Design the swinging lower jaw of a hand clamp that presses work against a fixed upper jaw with 2 kN; the yearly need is 100,000. From its own pivot as datum, in mm with x towards the handles and y upwards, a handle pushes it at (−1.5, −38) with 6.6 kN, forwards and 28 degrees downwards, and the pivot carries 7.5 kN. Both joints have 6.8 mm pins and sit in gaps of 7.9 mm, where the jaw must turn freely. A swivelling pad hangs on a 4.8 mm pin at (−105, −28.2). Its ears are 8.3 mm apart, its plate lies 11.5 mm from the pin, its face 14 mm, and it must tilt 24 degrees either way. A return spring, 7.5 mm across with loops of 1 mm wire, hooks on at (2.3, −23.5) and runs up and back. The work may have a lip reaching 40 mm below the pad's face.

Two heavily loaded pins and a long reach ask for a strong, tough piece, so I forge it in 42CrMo4 and harden it to 44 HRC. It is 7.5 mm thick, which leaves 0.2 mm each side in both gaps. The 7 mm pivot holes are drilled after forging and bear 7.5 kN / (6.8 × 7.5 mm) = 147 MPa.

The arm under the throat is about 22 mm wide. Near the root it carries 113 N·m, or about 200 MPa, and the width keeps it stiff. The root broadens to take both pivots.

The spring is as wide as the jaw is thick, so each side of the root has a recess, open to the rear, that leaves a 3 mm web. The loop passes through a 3 mm eye in it.

The tip is rounded to 11.5 mm about the pad's 5.5 mm hole and backs the pad's plate. Its sloping flats end the tilt at 26 degrees.

The model, in CadQuery:

```python
"""Moving jaw."""

from math import cos, radians, sin, tan
import cadquery as cq

A = (0, 0)
B = (-1.5, -38)
EYE = (2.3, -23.5)
PIVOT_D = 7
PAD_HOLE_D = 5.5
JAW_T = 7.5
PAD_AT, PAD_LEAN, PAD_GAP = (-107.3, -14.3), 9.5, 0.1
PAD_T = 2.5
PAD_RISE = 14


def at_pad(along, across):
    """A place measured from the middle of the pad faces."""
    a = radians(PAD_LEAN)
    return (PAD_AT[0] + along * cos(a) - across * sin(a), PAD_AT[1] + along * sin(a) + across * cos(a))


LOWER_PIN = at_pad(0, -(PAD_RISE + PAD_GAP / 2))
DRAFT, EDGE_R, EYE_D = 5, 1.5, 3
TIP_HALF, TIP_R, TIP_SLOPE, SHOULDER_R = 10.5, PAD_RISE - PAD_T, 26, 1.9
TIP_POINT = PAD_RISE + PAD_GAP / 2 - TIP_R / cos(radians(TIP_SLOPE))
SHOULDER = TIP_POINT + TIP_HALF * tan(radians(TIP_SLOPE))
TIP = [(TIP_HALF, SHOULDER, SHOULDER_R), (0, TIP_POINT, TIP_R), (-TIP_HALF, SHOULDER, SHOULDER_R)]
BOW = [(68, 49, 11), (8, 45, 10), *TIP, (-6.5, 65, 19)]  # shared by both jaws
LEG_EXTRA = 4  # the moving jaw's leg is longer
ROOT = [(-12, -76.5, 21), (-6, -52, 14), (7.5, -42, 5)]
ROOT_TOP = [(4.5, -15, 15), (13.5, 9.5, 8), (-5, 9.5, 9), (-28.5, -10, 6)]  # round pivot A
MOVING_JAW = [(*at_pad(u, -v - LEG_EXTRA * (v > PAD_RISE)), r) for u, v, r in BOW] + ROOT + ROOT_TOP
RECESS = [(-19.5, -47, 1.6), (-20, -23, 15), (-12, -12, 5), (14, -15, 2), (14, -26, 2), (-9.5, -29, 8)]
RECESS_WEB, RECESS_SLOPE, RECESS_R = 3, 20, 2


def outline(corners, z=0):
    """A closed outline at height z; each corner is x, y and its radius."""
    anticlockwise = sum(p[0] * q[1] - q[0] * p[1] for p, q in zip(corners, corners[1:] + corners[:1])) > 0
    if not anticlockwise:
        corners = corners[::-1]
    path = cq.Workplane("XY", origin=(0, 0, z))
    for i, (x, y, r) in enumerate(corners):
        corner = cq.Vector(x, y)
        back = (cq.Vector(*corners[i - 1][:2]) - corner).normalized()
        ahead = (cq.Vector(*corners[(i + 1) % len(corners)][:2]) - corner).normalized()
        half_angle = back.getAngle(ahead) / 2
        reach = r / tan(half_angle)
        start, end = corner + back * reach, corner + ahead * reach
        middle = corner + (back + ahead).normalized() * (r / sin(half_angle) - r)
        path = path.lineTo(start.x, start.y) if i else path.moveTo(start.x, start.y)
        path = path.threePointArc((middle.x, middle.y), (end.x, end.y))
    return path.close()


def forged_half(corners, thickness, recess):
    """What one die forges."""
    half = outline(corners).extrude(thickness / 2, taper=DRAFT).faces(">Z").edges().fillet(EDGE_R)
    hollow = (
        outline(recess, RECESS_WEB / 2)
        .extrude(thickness / 2, taper=-RECESS_SLOPE)
        .faces("<Z")
        .edges()
        .fillet(RECESS_R)
    )
    return half.cut(hollow)


MOVING_JAW_HOLES = [(A, PIVOT_D), (B, PIVOT_D), (LOWER_PIN, PAD_HOLE_D), (EYE, EYE_D)]

half = forged_half(MOVING_JAW, JAW_T, RECESS)
result = half.union(half.mirror("XY"))

for at, diameter in MOVING_JAW_HOLES:
    result = result.cut(cq.Workplane("XY").moveTo(*at).circle(diameter / 2).extrude(JAW_T, both=True))
```
